The owner of our mower turns a dial to raise the cutter, and this part turns that into lift. Datum: the dial's vertical axis, heights above the lawn. The cutter's carrier weighs 1 kg and has a steel pin, 4 mm across, that is held outside your room and points inward to 28.5 mm radius. Its axis is at 145.5 mm at the lowest cut, where the carrier rests on the chassis, and must rise 40 mm in 288 degrees, clockwise from above. It must be free to hop up off your part.

You hang in the lid, in a bore from 209 down to 192.3 mm that widens from 11.25 to 11.6 mm, sealed at its top by an 11 x 1.5 O-ring. The dial sits above, takes your upper end up to 220.5 mm, and is held by a 4.2 mm screw. The lid comes down over the pin with your part already in it, at the lowest cut. Keep above 139 mm, where the motor is, and within 35 mm radius. 20,000 yearly, never greased.

One helical ramp does the job. It climbs at 50 mm a turn, so 288 degrees give 40 mm, and the pin lies on top by its own weight, free to hop. A closed groove would trap it.

The ramp stops short of a full circle and leaves a gap of 68 degrees. At the lowest cut the pin stands in that gap, 6 degrees short of the ramp, so the lid can come down past it. A slanted lead-in then picks it up.

At the pin the slope is 15.6 degrees. With a friction of 0.2, lifting 10 N takes about 0.15 N m, easy by hand. It isn't steep enough to run down hard, but it won't hold itself either, so the dial needs a detent.

Acetal slides on steel without grease. The walls are 2.2 mm, and the ramp looks upward everywhere, so the mould pulls straight. Only the clip's groove on the spindle, which hangs the drum in the lid, needs slides. Cones of 20 degrees lead the O-ring on, and a flat drives the dial.

The part in CadQuery (millimetres):

```python
"""Height drum."""

import math
import cadquery as cq

DRAFT = 1.0
PIN_DRAFT = 0.6
CORNER = 0.5  # walls meet with an inside radius of half their thickness
SCREW_PILOT = 3.2
CUT_RANGE = (20, 60)
CUT_HEIGHT = CUT_RANGE[0]  # the lid goes on and comes off at the lowest cut
DIAL_STEP, DIAL_LEAD = 5, 50  # mm of cut from notch to notch, and in a full turn
DIAL_MARKS = [(cut - CUT_HEIGHT) * 360 / DIAL_LEAD for cut in range(CUT_RANGE[0], CUT_RANGE[1] + 1, DIAL_STEP)]  # clockwise
DIAL_SWING = DIAL_MARKS[-1]
SPINDLE_D, SPINDLE_FLAT, SPINDLE_TOP, BEARER_Z = 11, 4.3, 220.5, 209
SEAL_LEAD_IN = (1, 20)
SPINDLE_GROOVE, SPINDLE_FLAT_Z = (9, 1.15), BEARER_Z + 3  # the drum hangs in the lid by a DIN 6799 clip
DRUM_R, DRUM_CORE_R, DRUM_Z, DRUM_TOP, DRUM_WALL = 34, 27, 140, 192, 2.2
RAMP_SWEEP = (6, DIAL_SWING + 10)  # degrees from the lift pin, which passes the gap when the lid goes on
LIFT_PIN_D = 4
LIFT_PIN_Z = 125.5
LIFT_PIN_R = 28.5
RAMP_Z = CUT_HEIGHT + LIFT_PIN_Z - LIFT_PIN_D / 2 * math.hypot(1, DIAL_LEAD / (2 * math.pi * LIFT_PIN_R)) - 0.02


def slope(degrees):
    return math.tan(math.radians(degrees))


def cone(d, z0, z1, draft=DRAFT):
    """A pin, boss or hole that is d across at z0 and widens toward z1."""
    high = abs(z1 - z0)
    solid = cq.Solid.makeCone(d / 2, d / 2 + high * slope(draft), high, cq.Vector(0, 0, z0), cq.Vector(0, 0, math.copysign(1, z1 - z0)))
    return cq.Workplane(obj=solid)


def spindle():
    """The drum's tapered spindle, SPINDLE_D at the lid's bearer, with a flat for the dial."""
    tip = SPINDLE_D - 2 * (SPINDLE_TOP - BEARER_Z) * slope(PIN_DRAFT)
    grow = (SPINDLE_TOP - SPINDLE_FLAT_Z) * slope(PIN_DRAFT)
    flat = (
        cq.Workplane("YZ")
        .polyline([
            (SPINDLE_FLAT, SPINDLE_FLAT_Z),
            (SPINDLE_FLAT + 10, SPINDLE_FLAT_Z),
            (SPINDLE_FLAT + 10, SPINDLE_TOP),
            (SPINDLE_FLAT - grow, SPINDLE_TOP),
        ])
        .close()
        .extrude(10, both=True)
    )
    return cone(tip, SPINDLE_TOP, DRUM_TOP, PIN_DRAFT).cut(flat)


def ramp_form(depth=0.0):
    """The drum's wide foot, whose top is the helical ramp; it rises anticlockwise from +y."""
    middle, swing = sum(RAMP_SWEEP) / 2, (RAMP_SWEEP[1] - RAMP_SWEEP[0]) / 2 - math.degrees(depth / DRUM_CORE_R)
    sections = []
    for k in range(25):
        angle = swing * (k / 12 - 1)
        top, foot = RAMP_Z - 1.05 * depth + (middle + angle) * DIAL_LEAD / 360, DRUM_Z - 8 - depth
        outer = lambda z: DRUM_R - depth - (z - DRUM_Z) * slope(PIN_DRAFT)
        corners = [(DRUM_CORE_R - 6 - depth, foot), (outer(foot), foot), (outer(top), top), (DRUM_CORE_R - 6 - depth, top)]
        lean = [math.copysign(1, -angle) * (z - foot) * slope(DRAFT) * (abs(angle) / swing) ** 2 for _, z in corners]
        section = cq.Wire.makePolygon([cq.Vector(r, y, z) for (r, z), y in zip(corners, lean)], close=True)
        sections.append(section.moved(cq.Location(cq.Vector(0, 0, 0), cq.Vector(0, 0, 1), 90 + middle + angle)))
    return cq.Workplane(obj=cq.Solid.makeLoft(sections))


def clip_groove(d, width, z):
    return cq.Workplane("XY", origin=(0, 0, z)).circle(d).circle(d / 2).extrude(width)


def middle_of(edge):
    """The radius and height of an edge's midpoint."""
    point = edge.positionAt(0.5)
    return math.hypot(point.x, point.y), point.z


def is_room_edge(edge):
    r, z = middle_of(edge)
    return z > DRUM_Z - 8 and r > DRUM_CORE_R - 3


def is_ramp_root(edge):
    r, z = middle_of(edge)
    return DRUM_Z + 1 < z < DRUM_TOP - 7 and r < DRUM_CORE_R + 1


corner = CORNER * DRUM_WALL
core_room = cone(2 * (DRUM_CORE_R - DRUM_WALL) - 1, DRUM_TOP - DRUM_WALL, DRUM_Z - 4, PIN_DRAFT).edges(">Z").fillet(corner)
ramp_room = ramp_form(DRUM_WALL).edges().filter(is_room_edge).fillet(corner)

# core and ramp, cut off level at the foot
drum = (
    cone(2 * DRUM_CORE_R - 1, DRUM_TOP, DRUM_Z - 4, PIN_DRAFT)
    .rotate((0, 0, 0), (0, 0, 1), 250)
    .edges(">Z")
    .fillet(corner + DRUM_WALL)
    .union(ramp_form())
    .cut(cq.Workplane("XY", origin=(0, 0, DRUM_Z)).rect(3 * DRUM_R, 3 * DRUM_R).extrude(-20))
)
drum = drum.edges().filter(is_ramp_root).sort(lambda edge: edge.Length())[-1].fillet(corner)

lead_in = (
    cq.Workplane("YZ")
    .workplane(offset=DRUM_CORE_R + 0.6)
    .polyline([(-1, RAMP_Z - 0.8), (6, RAMP_Z + 3), (-1, RAMP_Z + 3)])
    .close()
    .extrude(DRUM_R - DRUM_CORE_R)
    .rotate((0, 0, 0), (0, 0, 1), 90 + RAMP_SWEEP[0])
)
drum = drum.cut(lead_in)

# spindle
drum = drum.union(spindle().intersect(cone(SPINDLE_D - 1, SPINDLE_TOP, DRUM_TOP, SEAL_LEAD_IN[1])))
drum = (
    drum.edges()
    .filter(lambda edge: abs(edge.Center().z - DRUM_TOP) < 0.1)
    .sort(lambda edge: edge.Length())[0]
    .fillet(corner)
)
drum = drum.cut(clip_groove(*SPINDLE_GROOVE, BEARER_Z))
length, run = SEAL_LEAD_IN[0], SEAL_LEAD_IN[0] * slope(SEAL_LEAD_IN[1])
seal_lead_in = (
    cq.Workplane("XZ")
    .polyline([(SPINDLE_D / 2 - run, BEARER_Z), (SPINDLE_D / 2 + run, BEARER_Z), (SPINDLE_D / 2 + run, BEARER_Z - 2 * length)])
    .close()
    .revolve(360, (0, 0, 0), (0, 1, 0))
)
drum = drum.cut(seal_lead_in)

# hollow and screw hole
drum = (
    drum.cut(core_room.union(ramp_room))
    .cut(cone(SPINDLE_D - 5, BEARER_Z - 2.5, DRUM_TOP - DRUM_WALL))
    .cut(cone(SCREW_PILOT, SPINDLE_TOP - 11.8, SPINDLE_TOP, PIN_DRAFT))
)

result = drum
```
